- Purpose: anchor for a removable end stop on a hollow track beam.
- Beam: 200 mm wide, wall only 8 mm, no access inside. The rail's seat starts 170 mm from the track's end.
- Stop: its foot is 90 wide and 105 long, begins 8 mm from the track's end and is centred on the beam. Four M12 screws stand 28 mm either side of the centre line, 30 and 70 mm from the track's end, and reach 20 mm below the foot.
- Height: the foot may stand 15 to 40 mm above the beam. The buffer is larger than the edge it meets.
- Load: the drive can push with 13 kN against one stop, 180 mm above the foot's underside, toward the track's end.
- Quantity: 160 a year. Indoors, painted with the beam.

An 8 mm wall is too thin for M12 threads under tension, and nobody can hold a nut inside the beam. So a thick tapped plate is welded on top.

The push tips the stop with 13 × 0.18 = 2.3 kN m about the foot's outer edge. The inner pair of screws, 62 mm from that edge, takes most of it, at about 17 kN each. A 25 mm plate gives them their full 20 mm of thread, 1.7 diameters, which suits mild steel. It also lies inside the allowed height.

The outline repeats the stop's foot, 90 × 105 mm, so the foot bears on its whole area. That leaves 55 mm of beam on each side for the weld and 57 mm to the rail's seat. The plate is laser-cut S235, and the four holes are tapped right through in a drill jig. Their threads are masked when the frame is painted.

The part in build123d (millimetres):

```python
"""Stop pad. It lies on the beam at z = 0; y runs inward from its outer edge, which is 8 mm from the track's end."""

import math
from collections import namedtuple
from functools import cache
from build123d import *

PITCH = {3: 0.5, 4: 0.7, 6: 1, 8: 1.25, 10: 1.5, 12: 1.75, 16: 2, 20: 2.5, 24: 3}
CLEARANCE = {3: 3.2, 4: 4.5, 6: 6.6, 8: 9, 10: 11, 12: 13.5, 16: 17.5, 20: 22, 24: 25}
HEAD = {3: 5.5, 4: 7, 6: 10, 8: 13, 10: 16, 12: 18, 16: 24, 20: 30, 24: 36}  # ISO 4762
CLINCH = {4: (5.4, 7.9, 2), 6: (8.7, 11, 4)}  # self-clinching nuts: shank, body, height
CENTRE = [(0, 0)]
CUT = Mode.SUBTRACT
Holes = namedtuple("Holes", "kind on spots size depth through sink face", defaults=(0,))


def facing(way, x=0, y=0, z=0, clock=0):
    """A plane through a point that looks along an axis, turned about it by clock."""
    normal = Vector(*(float(way[0] + "1") * (way[1] == c) for c in "xyz"))
    across = Vector(0, normal.X, 0) if way[1] == "x" else Vector(1, 0, 0)
    return Plane((x, y, z), across.rotate(Axis((0, 0, 0), normal), clock), normal)


def grid(xs, ys):
    return [(x, y) for x in xs for y in ys]


def tapped(on, spots, size, depth, through=False):
    return Holes("tap", on, spots, size, depth, through, 0)


STOP_WIDTH = 90
STOP_LENGTH = 105
STOP_PAD_T = 25
STOP_SPOTS = grid((-28, 28), (22, 62))
STOP_PAD_HOLES = {"screws": tapped(facing("+z", z=STOP_PAD_T), STOP_SPOTS, 12, STOP_PAD_T, True)}


def outline(on, corners):
    """A sketch through corners; a corner's third number rounds it."""
    spots = [Vector(*c[:2]) for c in corners]
    runs = []
    for k, corner in enumerate(corners):
        at, radius = spots[k], corner[2] if len(corner) > 2 else 0
        a, b = (spots[k - 1] - at).normalized(), (spots[(k + 1) % len(spots)] - at).normalized()
        half = math.radians(a.get_angle(b)) / 2
        back = radius / math.tan(half)
        runs.append([at + a * back, at + (a + b).normalized() * (radius / math.sin(half) - radius), at + b * back] if radius else [at])
    with BuildSketch(on) as sketch:
        with BuildLine():
            for run, following in zip(runs, runs[1:] + runs[:1]):
                if len(run) == 3:
                    ThreePointArc(*run)
                if (following[0] - run[-1]).length > 1e-6:
                    Line(run[-1], following[0])
        make_face()
    return sketch.sketch


def turned(profile, on=Plane.XY, mode=Mode.ADD):
    """Revolves corners (radius, height) about the plane's normal."""
    revolve(outline(Plane(on.origin, on.x_dir, -on.y_dir), profile), Axis(on.origin, on.z_dir), mode=mode)


def pad(width, height, z0, z1, on=Plane.XY, spots=CENTRE, radius=0, mode=Mode.ADD):
    with BuildSketch(on.offset(z0)) as sketch:
        with Locations(*spots):
            RectangleRounded(width, height, radius) if radius else Rectangle(width, height)
    extrude(sketch.sketch, z1 - z0, dir=on.z_dir, mode=mode)


def drill_size(holes):
    """Diameter and full depth of the drill that starts these holes."""
    if holes.kind == "clear":
        return CLEARANCE[holes.size], holes.depth + 1
    if holes.kind == "clinch":
        return CLINCH[holes.size][0], holes.depth + 1
    if holes.kind == "ream":
        return round(holes.size - 0.2, 1) if holes.size < 13 else math.ceil(2 * holes.size - 1) / 2, holes.depth + (1 if holes.through else 0.55)
    return round(holes.size - PITCH[holes.size], 1), holes.depth + (1 if holes.through else 2 * PITCH[holes.size])


def sink_size(holes):
    return holes.face or HEAD[holes.size] + (2 if holes.size > 8 else 1)


def drilled(*patterns):
    for holes in patterns:
        d, depth = drill_size(holes)
        radius = d / 2 if holes.kind in ("clear", "clinch") else holes.size / 2
        top = [(0, holes.sink + 1), (sink_size(holes) / 2, holes.sink + 1), (sink_size(holes) / 2, 0), (radius, 0)] if holes.sink else [(0, 0.5), (radius, 0.5)]
        if holes.face and not holes.sink:
            top = [(0, 0.5), (holes.face / 2 + 0.5, 0.5), (radius, radius - holes.face / 2)]
        end = [(radius, -depth), (0, -depth)] if holes.through else [(radius, -holes.depth), (d / 2, -holes.depth), (d / 2, -depth), (0, -depth - 0.3 * d)]
        with BuildPart(mode=Mode.PRIVATE) as hole:
            turned(top + end)
        with Locations(*[holes.on.location * Pos(x, y) for x, y in holes.spots]):
            add(hole.part, mode=CUT)


def stop_plate(t, holes):
    with BuildPart() as part:
        pad(STOP_WIDTH, STOP_LENGTH, 0, t, spots=[(0, STOP_LENGTH / 2)], radius=2)
        drilled(*holes.values())
    return part.part


@cache
def make_stop_pad():
    return stop_plate(STOP_PAD_T, STOP_PAD_HOLES)


result = make_stop_pad()
```
